Design the hollow shaft that carries a strain wave gear's cam. It turns at 1,500 rpm with 2 N·m at peak, in grease. Heights run upward from the pulley hub's lower face.

- Pulley: bore 34, from 0 to 19; two set screws at 3.5, 90° apart.
- Lip seal for a 35 mm shaft (h11), from 26.5 to 33.5.
- Ball bearings, bore 35, 7 wide: at 41 to 48 and 81.5 to 88.5. Both inner rings are pressed on, the lower one over the seal's track.
- Cam: bore 38, at 69.5 to 78.5, driven by a 3 × 3 × 6 key. A loose spacer fills the space between cam and lower bearing.
- A Ø28 tube stands inside over the whole length, turns slowly and must not be touched.

A spring preloads the bearings with 130 N. We need 150 a year.

The tube inside and the bearings outside leave little wall. A 29 mm bore clears the tube by 0.5 mm all round, and the pulley's end, just under 34 mm, has 2.5 mm of steel. Torsion is still under 1 MPa at 2 N·m; the seats and the seal decide the material.

42CrMo4 tube is turned, hardened at the seal's track and ground. The track is 34.86 mm, 0.15 under the bearing seat, so the lower bearing slides over it without scoring it. That size is still within the seal's h11. A 15° cone leads the lip on.

A Ø40 collar 3 mm wide separates the cam from the upper bearing and locates both. All seats below it step down toward the pulley's end, so cam, spacer and bearing go on from there. One set screw bears on a flat 0.6 mm deep.

The model, in CadQuery:

```python
"""Input shaft."""

import cadquery as cq

LEAD_IN = 0.5
PLATE_T = 7
DECK = 140
CEILING = DECK - PLATE_T
MAIN_W = 13
MAIN_TOP = CEILING - 3
MAIN_Z = MAIN_TOP - MAIN_W
SPLINE_SPIGOT_H = 3
SPLINE_TOP = MAIN_Z - 14
FLEX_L = 31
BRIM_Z = SPLINE_TOP + 1 - FLEX_L
WAVE_BORE = 38
WAVE_W = 9
WAVE_Z = SPLINE_TOP + 0.5 - WAVE_W
BALL_ID = 35
BALL_W = 7
UPPER_Z = SPLINE_TOP + SPLINE_SPIGOT_H + 0.5
LOWER_Z = BRIM_Z - BALL_W
SHAFT_Z, SHAFT_BORE, SHAFT_END_D, SHAFT_COLLAR_D = 25, 29, 34, 40
SHAFT_FLAT, SHAFT_FLAT_L = 0.6, 7
KEY_W, KEY_L, KEY_DEPTH = 3, 6, 1.8  # DIN 6885 A
BELT_W = 9
BELT_Z = 33.5
PULLEY_W = 10
PULLEY_FLANGE = 1
PULLEY_Z = BELT_Z - (PULLEY_W - BELT_W) / 2
PULLEY_TOP = PULLEY_Z + PULLEY_W + PULLEY_FLANGE


def profile(z0, *corners):
    """Half section of a turned piece over its datum z0, from corners (diameter, level) or (diameter, level, chamfer), as (radius, z)."""
    plain, points = [cq.Vector(c[0] / 2, c[1] - z0) for c in corners], []
    for k, (p, c) in enumerate(zip(plain, corners)):
        points += [p + (plain[n % len(plain)] - p).normalized() * c[2] for n in (k - 1, k + 1)] if len(c) > 2 else [p]
    return [(round(p.x, 3), round(p.y, 3)) for p in points]


C = LEAD_IN
JOURNAL_D, WAVE_SEAT_D, PULLEY_SEAT_D = BALL_ID + 0.01, WAVE_BORE - 0.02, SHAFT_END_D - 0.02  # k5, g6, g6
SEAL_RAMP = 1.6  # a cone of 15 degrees leads the seal's lip onto its track
TRACK_RELIEF, TRACK_TOP = 0.15, LOWER_Z - 2  # the track lies within the seal's h11 and under the bearing's bore, so the bearing passes without scoring it
TRACK_D = JOURNAL_D - TRACK_RELIEF
KEY_Z, WAVE_SEAT_Z = WAVE_Z + WAVE_W / 2, WAVE_Z + 0.1


def shaft_profile(stock=0):
    """The input shaft; stock is what turning leaves a side on the seats that are ground."""
    end, track, journal, seat = (d + 2 * stock for d in (PULLEY_SEAT_D, TRACK_D, JOURNAL_D, WAVE_SEAT_D))
    return profile(SHAFT_Z, (SHAFT_BORE, SHAFT_Z, 0.3), (end, SHAFT_Z, C + stock), (end, PULLEY_TOP), (track, PULLEY_TOP + SEAL_RAMP), (track, TRACK_TOP), (journal, TRACK_TOP + C), (journal, WAVE_SEAT_Z),
                   (seat, WAVE_SEAT_Z, 0.3 + stock), (seat, WAVE_Z + WAVE_W), (SHAFT_COLLAR_D, WAVE_Z + WAVE_W), (SHAFT_COLLAR_D, UPPER_Z), (journal, UPPER_Z),
                   (journal, UPPER_Z + BALL_W, C + stock), (SHAFT_BORE, UPPER_Z + BALL_W, 0.3))


shaft = cq.Workplane("XZ").polyline(shaft_profile()).close().revolve(360, (0, 0, 0), (0, 1, 0))
keyway = (
    cq.Workplane("YZ", origin=(WAVE_BORE / 2 - KEY_DEPTH, 0, KEY_Z - SHAFT_Z))
    .slot2D(KEY_L, KEY_W, 90)
    .extrude(KEY_W)
)
flat = (
    cq.Workplane("XY", origin=(SHAFT_END_D / 2 - SHAFT_FLAT, 0, 0))
    .box(2, SHAFT_END_D, SHAFT_FLAT_L, centered=(False, True, False))
)

result = shaft.cut(keyway).cut(flat)
```
